- Carries a powered prosthetic hand and holds its drives. 50 a year, indoors.
- Datum: centre of the end face; Z to the hand, Y to the back, mm.
- Skin, shared with lid and rear cover: oval 77 x 72 at z 0, straight to 58 x 57 at z 146.
- Rear cover and lid fill everything behind y 9, up to z 134.
- Lid: 6 thick, inside the skin; M3 screws from below at (±30.3, 3) and (±19, -22.8).
- Palm on z 146: M3 x 14 screws from inside at (-18, -5) and (17.5, 10). Between them a guide, 26 x 13 with rounded ends, centred at y 8, enters 4 deep; five 3 mm sheaths pass through it, leaning 21° to the front going up.
- Servo bed: M2.5 screws from behind at x ±25, z 45 and 72, seat at y 4.
- Four levers turn on M2.5 screws square to the skin at (±34.4, -11.8, 29) and (±32, -11.1, 68), on 8 mm washers.
- Load: 50 N backward at z 315.

The load makes 50 x 169 = 8.5 N m at the wrist and 15.5 N m at the lid, and the back is open over most of the length. So the closed wrist end has to do the stiffening: an 8 mm deck, which leaves 6 mm of each M3 x 14 screw for the palm.

Fifty a year suits printing. I use PETG, solid, standing on the deck, which gives that face a flat start. The wall is 2.5 mm.

The shell tilts on the back edges of its rear lid bosses, 30 mm behind the front lid screws, so each of these pulls about 260 N. A short boss would load the wall at one spot and across its layers. Each boss therefore goes on into a gusset, about 21 mm long for 7 mm of reach, which also prints without support. The bed's ledges slope into the wall at 45°.

Every screw but the palm's two ends in a brass insert in the shell, as these joints are opened again. The levers get 8 mm pads, 0.4 mm proud, so their washers run flat on the curved skin.

The part in CadQuery (millimetres):

```python
"""Forearm shell."""

import math
import cadquery as cq

PLAY = 0.2  # a side, between printed pieces
LEAD_IN = 0.4
INSERT_LENGTH = 4
M3_CLEAR = 3.4
M3_INSERT = 4.0
M25_CLEAR = 2.7
M25_INSERT = 3.5
ARM_LENGTH = 146
ARM_END, ARM_WRIST = (77, 72), (58, 57)  # width and depth
WALL, DECK = 2.5, 8  # the deck carries the palm's screws out to the wall
SEAM_Y, OPENING_TOP = 9, 134  # the rear opening
LID_THICK = 6
LID_SCREWS = [(side * x, y) for side in (-1, 1) for x, y in ((30.3, 3), (19, -22.8))]
BOSS_D, LID_BOSS_HIGH = 8.5, 10
LID_GUSSET = (12, 36)  # run and rise, before it is trimmed to the wall: a long taper leads each lid screw's pull into the wall
LATCH_Z = {"lower": 29, "upper": 68}
LATCH_FROM = -20  # degrees round the forearm at the hub
LATCH_PAD, LATCH_PAD_D = 0.4, 8  # the washer's seat on the shell
WRIST_BLOCK = 12
PORT_Y, PORT_GUIDE, PORT_GUIDE_IN, PORT_TAPER = 8, (26, 13), 6, 1.6  # the wrist guide: size, depth in the palm, tapered ends
PORT_GUIDE_DOWN = 4  # its depth in the deck
PORT_SLANT = 21  # the liners lean towards the palm side as they pass the wrist
WRIST_SCREWS = [(-18, -5), (17.5, 10)]
SERVO_Y = 6.5
BED_FRONT = SERVO_Y - 2.5
BED_SCREWS = [(side * 25, z) for side in (-1, 1) for z in (45, 72)]
LEDGE_R, LEDGE_DEEP = 3.2, 7.5
FAR = 200


def polar(radius, degrees):
    return radius * math.cos(math.radians(degrees)), radius * math.sin(math.radians(degrees))


def from_behind(x, y, z):
    """A place whose Z points out of the back of the hand."""
    return cq.Plane((x, y, z), (1, 0, 0), (0, 1, 0))


def arm_half(z, inset=0):
    return [(end + (wrist - end) * z / ARM_LENGTH) / 2 - inset for end, wrist in zip(ARM_END, ARM_WRIST)]


def on_arm(side, degrees, z):
    """A place on the forearm's skin, Z out of it and Y up its slope; degrees count from the side towards the back."""
    (a, b), (c, s) = arm_half(z), polar(1, degrees)
    here = cq.Vector(side * a * c, b * s, z)
    a_up, b_up = arm_half(z + 1)
    up = cq.Vector(side * a_up * c, b_up * s, z + 1) - here
    across = cq.Vector(-side * a * s, b * c, 0) * side
    out = across.cross(up)
    return cq.Plane(here, up.cross(out), out)


def insert_hole(place, diameter, clear, depth):
    """The seat of a heat-set insert, and room for the screw's tip under it."""
    r, lead_in, above = diameter / 2, 0.3, 0.1
    seat = INSERT_LENGTH + 1
    tool = (
        cq.Workplane("XZ")
        .polyline([
            (0, -depth), (clear / 2, -depth), (clear / 2, -seat), (r, -seat),
            (r, -lead_in), (r + lead_in, 0), (r + lead_in, above), (0, above),
        ])
        .close()
        .revolve(360, (0, 0, 0), (0, 1, 0))
    )
    return cq.Workplane(obj=tool.val().moved(place.location))


def wrist_taper(play):
    """The wrist guide's outside, about the face between forearm and palm; with play, its seat and the ports beyond."""
    low, high = PLAY - PORT_GUIDE_DOWN, PORT_GUIDE_IN
    levels = [(low - play, PORT_TAPER), (low + PORT_TAPER - play, 0), (high - PORT_TAPER + play, 0), (high + play, PORT_TAPER)]
    sections = [
        cq.Workplane("XY", origin=(0, 0, z)).slot2D(*(size + 2 * (play - inset) for size in PORT_GUIDE)).val()
        for z, inset in levels
    ]
    body = cq.Workplane(obj=cq.Solid.makeLoft(sections, True))
    c, s = polar(1, PORT_SLANT)
    slant = cq.Vector(0, -s, c)
    above = cq.Solid.extrudeLinear(body.faces(">Z").val(), slant * (WRIST_BLOCK - high + 2))
    below = cq.Solid.extrudeLinear(body.faces("<Z").val(), slant * -(DECK - PORT_GUIDE_DOWN + 1))
    return body.union(above).union(below)


def arm_body(inset=0, start=0, end=ARM_LENGTH):
    return (
        cq.Workplane("XY", origin=(0, 0, start))
        .ellipse(*arm_half(start, inset)[::-1], rotation_angle=90)
        .workplane(offset=end - start)
        .ellipse(*arm_half(end, inset)[::-1], rotation_angle=90)
        .loft(ruled=True)
    )


LATCHES = [(side, level) for level in LATCH_Z for side in (-1, 1)]

pivots = [
    cq.Workplane(on_arm(side, LATCH_FROM, LATCH_Z[level])).workplane(offset=LATCH_PAD).plane
    for side, level in LATCHES
]

# Bosses for the lid and ledges for the bed, each with a gusset that needs no support
bosses = cq.Workplane("XY")
for x, y in LID_SCREWS:
    column = (
        cq.Workplane(cq.Plane((x, y, LID_THICK), (x, y, 0), (0, 0, 1)))
        .center(BOSS_D / 2, 0)
        .slot2D(2 * BOSS_D, BOSS_D)
        .extrude(LID_BOSS_HIGH)
    )
    rise = cq.Vector(x, y, 0).normalized() * LID_GUSSET[0] + cq.Vector(0, 0, LID_GUSSET[1])
    gusset = cq.Solid.extrudeLinear(column.faces(">Z").val(), rise)
    bosses = bosses.union(column).union(gusset)
for x, z in BED_SCREWS:
    side, r = math.copysign(1, x), LEDGE_R
    ledge = (
        cq.Workplane("XZ", origin=(0, BED_FRONT, 0))
        .polyline([(x - side * r, z - r), (x + side * 4 * r, z - r), (x + side * 4 * r, z + 6 * r), (x - side * r, z + r)])
        .close()
        .extrude(LEDGE_DEEP)
    )
    bosses = bosses.union(ledge)
bosses = bosses.intersect(arm_body(WALL / 2))

opening = cq.Workplane("XY", origin=(-FAR, SEAM_Y, -1)).box(2 * FAR, FAR, OPENING_TOP + 1, centered=False)
shell = arm_body().cut(arm_body(WALL, -1, ARM_LENGTH - DECK)).union(bosses).cut(opening)

for pivot in pivots:
    shell = shell.union(cq.Workplane(pivot).circle(LATCH_PAD_D / 2).extrude(-6.5))
for pivot in pivots:
    shell = shell.cut(insert_hole(pivot, M25_INSERT, M25_CLEAR, 7))
for x, y in LID_SCREWS:
    place = cq.Plane((x, y, LID_THICK), (1, 0, 0), (0, 0, -1))
    shell = shell.cut(insert_hole(place, M3_INSERT, M3_CLEAR, 8.5))
for x, z in BED_SCREWS:
    shell = shell.cut(insert_hole(from_behind(x, BED_FRONT, z), M25_INSERT, M25_CLEAR, LEDGE_DEEP - 1.2))

# The deck takes the wrist guide and the palm's two screws
shell = shell.cut(wrist_taper(PLAY).translate((0, PORT_Y, ARM_LENGTH)))
shell = (
    shell.faces(">Z")
    .workplane(origin=(0, 0, ARM_LENGTH))
    .pushPoints(WRIST_SCREWS)
    .hole(M3_CLEAR, DECK)
)
shell = shell.faces(">Z").edges().chamfer(LEAD_IN)

result = shell
```
